This plate closes an overhead robot's bay from below and carries its 2.5 kg camera head. Sizes in mm from the underside's centre, as x, y; z up.

Walls stand on it at z 14, round 300 × 190: sides 8 thick, M3 at 0/±43/±86/±129, ±91; ends 10 thick, M4 at ±145, ±72.

Below: head, 46 spigot with a 42 × 2 O-ring, four on-axis M4 on 81; shoe, M3 at 118.5/139.5, -44/12, leads at 126, -28/-4, in sealing bushes for 5.5 holes; handle, M4 from inside, in thread sealant, at -137, ±52; wing, M3 at 113, -58/-76; gutter, M3 at 39.5, 39.7 and 65.5, 16.3; 16 drain pipe at 52.5, 28, in a rubber grommet for a 19 hole.

Inside, M3, feet at z 9: strap 92/108, ±76.8; computer -121/-81, ±48; driver -60/50, 56/76; pan drive -57, ±8 and -33, 34; stay 0, -56/-48; switch 22.6, 22.6. Computer (68 × 80 at -101, 0), driver (96 × 32 at -5, 66) and pan motor (42.3 × 40 at -33, -52) hang to z 3.5, 2.5 and 3.8. Battery 70 × 135 at 103.5, 0, from z 8.

IP66. 100 yearly.

The plate must be stiff under the head, tight, and deeply hollowed for units that hang below their feet. I mill it from 6061 plate: at 100 a year a casting tool would hardly pay, and these seats would need milling anyway.

The rim stands 14 mm high, the inside lies at 9 mm, and pockets go down to a 2.5 mm skin. The ribs between them carry the feet, and the head's screws too sit in metal 9 mm thick. The battery lies in a seat 1 mm deep in the ribs, which holds it sideways.

Tapped holes are blind: the M3 drillings end 6.8 mm deep in 8 or 9 mm of metal, so they can't leak. A groove 1.2 mm deep round the rim takes a 1.5 mm gasket, with a metal land outside it. The side screws enter from below, their heads sunk to 9 mm, which leaves 3.8 mm of metal between each head and the groove. The long lower edges are bevelled.

CAD program (CadQuery, mm):

```python
"""Floor."""

import math
import cadquery as cq

PITCH = {3: 0.5, 4: 0.7}
CLEARANCE = {3: 3.4, 4: 4.5}
COUNTERBORE = {3: 6}
GROOVE = 1.2
LAND = 1.2
LENGTH = 300
WIDTH = 190
WALL_FOOT = 14
SKIN = 2.5
HALF_L, HALF_W = LENGTH / 2, WIDTH / 2
FLOOR_BEVEL = 7
BEVEL_ANGLE = 30
FLOOR_BEVEL_RISE = FLOOR_BEVEL / math.tan(math.radians(BEVEL_ANGLE))
RIB_TOP, BAY_L, BAY_W = 9, 141, 85  # the floor's ribs and rim
FLOOR_POCKETS = [  # x0, x1, y0, y1
    (-BAY_L, -64, -43, 43), (-BAY_L, -64, -BAY_W, -57), (-BAY_L, -64, 57, BAY_W), (-57, -11, -BAY_W, -22), (-56, 46, 48, BAY_W),
    (8, 64, -BAY_W, -30), (70, 106, -62, -28), (45, 106, -22, 10), (70, 106, -22, 40), (70, 84, 30, 56), (54, 84, 46, BAY_W), (90, BAY_L, 46, 70), (92, 138, -36, 4), (112, BAY_L, 21, 40)]
SCREW_PITCH, END_SCREW_X, FLOOR_SCREW_Y, CORNER_SCREW_Y = 43, 145, 91, 72
BUSH_D = 5.5
HANDLE_X = -137
HANDLE_HALF = 52
SHOE_X, SHOE_Y, SHOE_L, SHOE_W = 129, -16, 42, 68
CONTACT_X = -3
CONTACT_SPACING = 24
WING_X = 128
WING_Y0 = -51
WING_Y1 = -83
WING_FOOT = 20
BATTERY_X, BATTERY_SIZE = 103.5, (70, 135, 42)  # fourteen 18650 cells with their board, heater and wrap
BATTERY_SEAT, BATTERY_ROOM, BATTERY_CORNER = 8, 0.3, 5  # it lies in a seat in the floor's ribs
STRAP_X = 100
COMPUTER_X, COMPUTER_SIZE = -101, (68, 80, 23)
DRIVER_X, DRIVER_Y, DRIVER_SIZE = -5, 66, (96, 32, 20)
DRAIN_AT = (52.5, 28)
PIPE_HOLE = 19
GUTTER_HEADING = 48
GUTTER_SCREWS = 35
PAN_BOLTS = 81
PAN_SPIGOT = 46
STAY_FOOT_Y = -61
PAN_TEETH = 50
PAN_MODULE = 1
PAN_WORM_D = 16
PAN_CENTRES = (PAN_MODULE * PAN_TEETH + PAN_WORM_D) / 2
BOTH = (-1, 1)


def span(u0, u1, v0, v1, r, z, height):
    """A rounded block by its limits, standing on z."""
    return (
        cq.Workplane(origin=((u0 + u1) / 2, (v0 + v1) / 2, z))
        .box(u1 - u0, v1 - v0, height, centered=(True, True, False))
        .edges("|Z")
        .fillet(r)
    )


def grid(du, dv, x=0, y=0):
    return [(x + a * du / 2, y + b * dv / 2) for a in BOTH for b in BOTH]


def polar(r, angle):
    return r * math.cos(math.radians(angle)), r * math.sin(math.radians(angle))


def drilled(at, d, z, depth):
    """Drillings that start at z; a negative depth goes down."""
    return cq.Workplane(origin=(0, 0, z)).pushPoints(at).circle(d / 2).extrude(depth)


def tapped(at, d, z, depth):
    tip = math.copysign(2 * PITCH[d], depth)
    return drilled(at, d, z, depth).union(drilled(at, d - PITCH[d], z, depth + tip))


floor_screws = [(k * SCREW_PITCH, s * FLOOR_SCREW_Y) for k in range(-3, 4) for s in BOTH]
corner_screws = grid(2 * END_SCREW_X, 2 * CORNER_SCREW_Y)
handle_screws = [(HANDLE_X, s * HANDLE_HALF) for s in BOTH]
shoe_screws = grid(SHOE_L / 2, SHOE_W - 12, SHOE_X, SHOE_Y)
charge_leads = [(SHOE_X + CONTACT_X, SHOE_Y + s * CONTACT_SPACING / 2) for s in BOTH]
wing_screws = [(WING_X - WING_FOOT + 5, y) for y in (WING_Y0 - 7, WING_Y1 + 7)]
strap_half = BATTERY_SIZE[1] / 2 + BATTERY_ROOM
strap_screws = grid(16, 2 * strap_half + 18, STRAP_X)
computer_screws = grid(40, COMPUTER_SIZE[1] + 16, COMPUTER_X)
driver_screws = grid(DRIVER_SIZE[0] + 14, 20, DRIVER_X, DRIVER_Y)
gutter_screws = [(DRAIN_AT[0] + u, DRAIN_AT[1] + v) for u, v in (polar(s * GUTTER_SCREWS / 2, GUTTER_HEADING + 90) for s in BOTH)]
pan_screws = [polar(PAN_BOLTS / 2, 90 * k) for k in range(4)]
pan_bracket_screws = [(-57, -8), (-57, 8), (-PAN_CENTRES, 34)]
stay_screws = [(0, STAY_FOOT_Y + y) for y in (5, 13)]
pan_home_screw = [polar(32, 45)]


def make_floor():
    half = [(HALF_W - FLOOR_BEVEL, 0), (HALF_W, FLOOR_BEVEL_RISE), (HALF_W, WALL_FOOT)]
    floor = (
        cq.Workplane("YZ")
        .polyline(half + [(-y, z) for y, z in reversed(half)])
        .close()
        .extrude(HALF_L, both=True)
    )
    floor = floor.cut(span(-BAY_L, BAY_L, -BAY_W, BAY_W, 4.5, RIB_TOP, WALL_FOOT))
    floor = floor.cut(span(LAND - HALF_L, HALF_L - LAND, LAND - HALF_W, HALF_W - LAND, 4.5, WALL_FOOT - GROOVE, GROOVE))

    for pocket in FLOOR_POCKETS:
        floor = floor.cut(span(*pocket, 4.5, SKIN, RIB_TOP))
    floor = floor.cut(drilled([DRAIN_AT], PIPE_HOLE + 5, SKIN, RIB_TOP))

    seat_half = BATTERY_SIZE[0] / 2 + BATTERY_ROOM
    floor = floor.cut(span(BATTERY_X - seat_half, BATTERY_X + seat_half, -strap_half, strap_half, BATTERY_CORNER, BATTERY_SEAT, RIB_TOP))

    floor = floor.cut(drilled([(0, 0)], PAN_SPIGOT, 0, RIB_TOP))
    floor = floor.cut(cq.Workplane(obj=cq.Solid.makeCone(PAN_SPIGOT / 2 + 1, PAN_SPIGOT / 2, 1)))

    floor = floor.cut(drilled(floor_screws, CLEARANCE[3], RIB_TOP, WALL_FOOT))
    floor = floor.cut(drilled(floor_screws, COUNTERBORE[3], 0, RIB_TOP))
    floor = floor.cut(drilled(corner_screws, CLEARANCE[4], 0, WALL_FOOT))
    floor = floor.cut(drilled(handle_screws, CLEARANCE[4], 0, RIB_TOP))
    floor = floor.cut(tapped(pan_screws, 4, 0, 5.2))
    for pattern in (strap_screws + stay_screws, computer_screws + driver_screws + pan_home_screw, pan_bracket_screws):
        floor = floor.cut(tapped(pattern, 3, RIB_TOP, -5.8))
    for pattern in (shoe_screws, wing_screws, gutter_screws):
        floor = floor.cut(tapped(pattern, 3, 0, 5.8))
    floor = floor.cut(drilled(charge_leads, BUSH_D, 0, SKIN))
    floor = floor.cut(drilled([DRAIN_AT], PIPE_HOLE, 0, SKIN))
    return floor


result = make_floor()
```
